Users set the starting play of a cam-operated tube clamp by turning this piece with their fingers, on the end of an M6 steel stud. Measured from the tube's axis and the middle plane of the clamp's slit, the stud's line is 30 mm out, the clamp's ear ends in a face 13 mm wide at 13.5 mm, the stud reaches 14 mm beyond that face, and the clamp ring beside it has a radius of 25.5 mm. It must carry at least 300 N of stud tension and turn with wet or greasy fingers; the yearly number is 60,000.

Fingers want a large head, but the ring is in the way. At the ear's face the ring reaches sqrt(25.5² - 13.5²) = 21.6 mm from the tube's axis, while a 21 mm head on the stud's line would reach in to 19.5 mm. So a 13 mm neck, 4.5 mm long, carries the head out to where the ring has fallen back to 18.1 mm.

The body is moulded in PA6-GF30. Plastic threads would wear under repeated setting, so a standard M6 steel nut lies in a hexagonal pocket of 10.1 mm across flats. The stud pulls the nut against a 6 mm floor, so it needs no other fixing. At 13 mm overall length, the stud passes right through the nut.

Eight flutes, 1.3 mm deep, give grip, and the outer edge is rounded to 3 mm.

The model, in CadQuery:

```python
"""Thumb nut. The origin is on the stud's line at the ear's face; Z points outwards, away from the ear."""

import math

import cadquery as cq

DRAFT = 0.6  # moulded walls
STUD_HOLE = 6.6
EAR_D = 13
THUMB_D, THUMB_NECK, THUMB_LEN, THUMB_FLOOR = 21, 4.5, 13, 6
FLUTES, FLUTE_R, FLUTE_DEPTH = 8, 2.5, 1.3  # finger grip on the thumb nuts

nut = (
    cq.Workplane("XZ")
    .polyline([
        (0, 0),
        (EAR_D / 2, 0),
        (EAR_D / 2 + 0.2, THUMB_NECK),
        (THUMB_D / 2, THUMB_NECK),
        (THUMB_D / 2 - 0.3, THUMB_LEN),
        (0, THUMB_LEN),
    ])
    .close()
    .revolve(360, (0, 0, 0), (0, 1, 0))
    .faces(">Z").edges().fillet(3)
)

# the flutes widen upwards by 1 degree
flute = cq.Solid.makeCone(FLUTE_R, FLUTE_R + THUMB_LEN * math.tan(math.radians(1)), THUMB_LEN)
flutes = (
    cq.Workplane("XY", origin=(0, 0, THUMB_NECK))
    .polarArray(THUMB_D / 2 + FLUTE_R - FLUTE_DEPTH, 180 / FLUTES, 360, FLUTES)
    .eachpoint(lambda loc: flute.moved(loc))
)

# the pocket is drawn at its wide upper end and narrows down to the floor
pocket_r = 5.05 + THUMB_LEN * math.tan(math.radians(DRAFT))  # nut ISO 4032 M6
pocket = (
    cq.Workplane(cq.Plane((0, 0, THUMB_FLOOR + THUMB_LEN), (1, 0, 0), (0, 0, -1)))
    .polygon(6, 2 * pocket_r / math.cos(math.pi / 6))
    .extrude(THUMB_LEN, taper=DRAFT)
)

result = nut.cut(flutes).cut(pocket).faces(">Z").workplane().hole(STUD_HOLE)
```
